I need a folding propeller blade for a rotor that turns clockwise seen from above. Two make a rotor of 762 mm diameter, which must lift 60 N at about 2,700 rpm in hover and up to 147 N at about 4,200 rpm.

The blade swings on a 10 mm post, 35 mm from the shaft. Washers 24 mm across leave it 7.5 mm of height there, and the hub's plates end 14 mm from the pivot. The nearest other hub post comes within 18.8 mm of the pivot. At full speed expect the blade to pull outward with about 2.3 kN.

Blades on one aircraft must match closely in weight and shape, and farmers will replace them singly. They meet rain, grit and spray chemicals. Each aircraft has four of this hand, so 400 a year plus spares.

Matching and single replacement decide the process: a mould repeats weight and shape, and 400 a year plus spares can pay for it. I use nylon with 30% glass. In ordinary air it takes up about 2% of its weight in water, so a blade fresh from the mould, fitted beside a seasoned one, would leave about 2% of 2.3 kN, or 46 N, out of balance at full speed. Each blade must therefore be conditioned in warm, moist air to that 2% before it is weighed, and then packed sealed.

The blade reaches 346 mm from its pivot. It is widest, 68 mm in plan, at 78 mm out, where it is pitched about 21°. Pitch falls to about 12° at 235 mm and 9° near the tip, as the air speed rises. Thickness goes from 5.9 mm at the shank to 1.2 mm at the tip. The tip stands about 8.5 mm above the pivot plane, so the outward pull counters much of the bending from lift.

The eye is 28 mm across and 7.5 mm thick at a 10.25 mm bore. A shallow ring is cored from each face to thin the plastic. About 123 mm² remains across the bore, so 2.3 kN gives 19 MPa on average. The mould parts along the leading and trailing edges, and a small flat on the eye takes the gate.

The model, in build123d:

```python
"""Clockwise blade."""

from functools import cache
from build123d import *

HUB_END_D = 28
BLADE_ROOT_T = 7.5
BLADE_BORE = 10.25
BLADE_CORE, BLADE_CORE_DEEP = (7.9, 11.3), 0.7
BLADE_ROWS = [(6, 12, -12, 0, 0, 5.4), (17, 11, -18, 0.5, -0.5, 5.9), (26, 14, -23, 3.2, -4.5, 5.7), (38, 18, -30, 6.5, -10.8, 5.3),
              (55, 22, -39, 8.3, -15.3, 4.8), (78, 24, -44, 9, -16.8, 4.5), (115, 23, -43, 9, -13.8, 4.2), (165, 21, -39, 8.7, -8.3, 3.8),
              (235, 17, -31, 8.2, -2.1, 3.2), (290, 13, -25, 8.4, 1.9, 2.6), (318, 10, -22, 8.8, 3.8, 2.2), (335, 4, -19, 9.5, 5.7, 1.8), (346, -9, -15, 8.9, 8.1, 1.2)]
BLADE_SECTION, BLADE_GATE_X = [(0, 0, 0, 0), (0.02, 0, 0.5, 0.5), (0.4, 0.06, 0.67, 0.75), (0.98, 0, 0.5, 0.36), (1, 0, 0, 0)], -13.7
Z = Vector(0, 0, 1)


def outline(points, plane=Plane.XY, radius=0, grow=0):
    """A polygon, grown all round and then rounded at its corners."""
    with BuildSketch(plane, mode=Mode.PRIVATE) as sketch:
        area = sum(a[0] * b[1] - b[0] * a[1] for a, b in zip(points, [*points[1:], points[0]]))
        Polygon(*(points if area > 0 else points[::-1]), align=None)
        if grow:
            offset(amount=grow, kind=Kind.INTERSECTION)
        if radius:
            fillet(sketch.vertices(), radius)
    return sketch.sketch


def turned(profile, at=(0, 0, 0), way=Z, mode=Mode.ADD):
    """Feature: the profile of (radius, height) revolved about the line from at along way."""
    base = Plane(Vector(at), z_dir=way)
    revolve(outline(profile, Plane(base.origin, x_dir=base.x_dir, z_dir=-base.y_dir)), Axis(base.origin, way), mode=mode)


def blade_faces(row, hand):
    """The upper and the lower curve of one section, from the leading to the trailing edge: oval at the shank, then a cambered aerofoil."""
    x, lead, trail, lead_z, trail_z, thickness = row
    chord, blend = lead - trail, min(1, max(0, (x - BLADE_ROWS[1][0]) / 35))
    return [Edge.make_bezier(*((x, hand * (lead - chord * t), lead_z + (trail_z - lead_z) * t + blend * camber * chord + face * thickness * (oval + (wing - oval) * blend))
                               for t, camber, oval, wing in BLADE_SECTION)) for face in (1, -1)]


def blade_eye():
    """Full height at the bore, where the pull peaks, and cored by a ring on each face. Drafted both ways from its middle, with a flat for the gate."""
    rim, half, (inner, outer) = HUB_END_D / 2, BLADE_ROOT_T / 2, BLADE_CORE
    web = half - BLADE_CORE_DEEP
    face = [(rim - 0.2, half), (outer, half), (outer - 0.4, web), (inner + 0.4, web), (inner, half), (BLADE_BORE / 2, half)]
    with BuildPart(mode=Mode.PRIVATE) as part:
        turned([(rim, 0), *face, *((r, -z) for r, z in reversed(face))])
        split(bisect_by=Plane.YZ.offset(BLADE_GATE_X))
    return part.part


def blade_loft(hand):
    return Solid.make_loft([Wire(blade_faces(row, hand)) for row in BLADE_ROWS])


def blade(hand):
    with BuildPart() as part:
        add(blade_loft(hand))
        add(blade_eye())
    return part.part


@cache
def make_clockwise_blade():
    return blade(-1)


result = make_clockwise_blade()
```
